- Joins a carbon tube, 75 mm outside, to the flat end of a leg bracket on a walking robot. The same piece serves three places in each leg.
- Datum: bracket face, tube axis.
- Bracket face: 48 x 56 mm, with M6 threads at ±17 / ±17 mm. Two 6 mm pins stand 5.5 mm proud, 17 mm either side of the axis.
- A 14 mm cable plug must pass 29 mm from the axis, square to the pins' line, on one side or the other depending on the place. In the third place a 3 mm lead passes 31 mm out, on the pins' line.
- Load: 200 N m of bending and 550 N across.
- Outdoors, dust and wet mix; visible.
- 90 a year.

A turned cup in 6061 does this: 80 mm outside, 46 mm long, with a 6 mm floor against the bracket. The socket is 75.4 mm, which leaves 0.2 mm all round for adhesive over 40 mm of tube. At 200 N m the bond sees about 1.1 MPa, and less than 2 MPa once the two 20 mm wide notches in the rim are taken off.

The floor takes four M6 screws. Two of them, 45 mm from the bracket's far edge, would hold the moment with 2.2 kN each. Two reamed holes fit the pins.

Four 15 mm holes stand 29 mm out, a quarter turn apart. They pass the plug on either side and the lead in the third place, so one collar serves everywhere. It is tumbled and anodised gold.

The part in CadQuery (millimetres):

```python
"""Collar."""

import cadquery as cq

DOWEL_D = 6
TUBE_D = 75
GLUE_GAP = 0.2
COLLAR_D, COLLAR_L, COLLAR_BASE, COLLAR_SCREW, COLLAR_WAY, COLLAR_BORE, NOTCH_W, NOTCH_L = 80, 46, 6, 17, 29, 22, 20, 34
SLIP = 0.02
PLUG_WAY_D = 15
SCREW_CLEAR_D = 6.6
EDGE = 0.4

SOCKET_D = TUBE_D + 2 * GLUE_GAP
DOWEL_HOLE_D = DOWEL_D + SLIP

profile = [
    (COLLAR_BORE / 2 + EDGE, 0),
    (COLLAR_D / 2 - EDGE, 0),
    (COLLAR_D / 2, EDGE),
    (COLLAR_D / 2, COLLAR_L - EDGE),
    (COLLAR_D / 2 - EDGE, COLLAR_L),
    (SOCKET_D / 2 + EDGE, COLLAR_L),
    (SOCKET_D / 2, COLLAR_L - EDGE),
    (SOCKET_D / 2, COLLAR_BASE),
    (COLLAR_BORE / 2 + EDGE, COLLAR_BASE),
    (COLLAR_BORE / 2, COLLAR_BASE - EDGE),
    (COLLAR_BORE / 2, EDGE),
]

notches = (
    cq.Workplane("XY", origin=(0, 0, COLLAR_L - NOTCH_L))
    .box(2 * COLLAR_D, NOTCH_W, NOTCH_L, centered=(True, True, False))
)

collar = (
    cq.Workplane("XZ")
    .polyline(profile)
    .close()
    .revolve(360, (0, 0, 0), (0, 1, 0))
    .cut(notches)
)

collar = (
    collar
    .faces("<Z").workplane(origin=(0, 0, 0))
    .rarray(2 * COLLAR_SCREW, 2 * COLLAR_SCREW, 2, 2)
    .hole(SCREW_CLEAR_D)
    .faces("<Z").workplane(origin=(0, 0, 0))
    .polarArray(COLLAR_WAY, 0, 360, 4)
    .hole(PLUG_WAY_D)
    .faces("<Z").workplane(origin=(0, 0, 0))
    .pushPoints([(-COLLAR_SCREW, 0), (COLLAR_SCREW, 0)])
    .cskHole(DOWEL_HOLE_D, DOWEL_HOLE_D + 2 * EDGE, 90)
)

result = collar
```
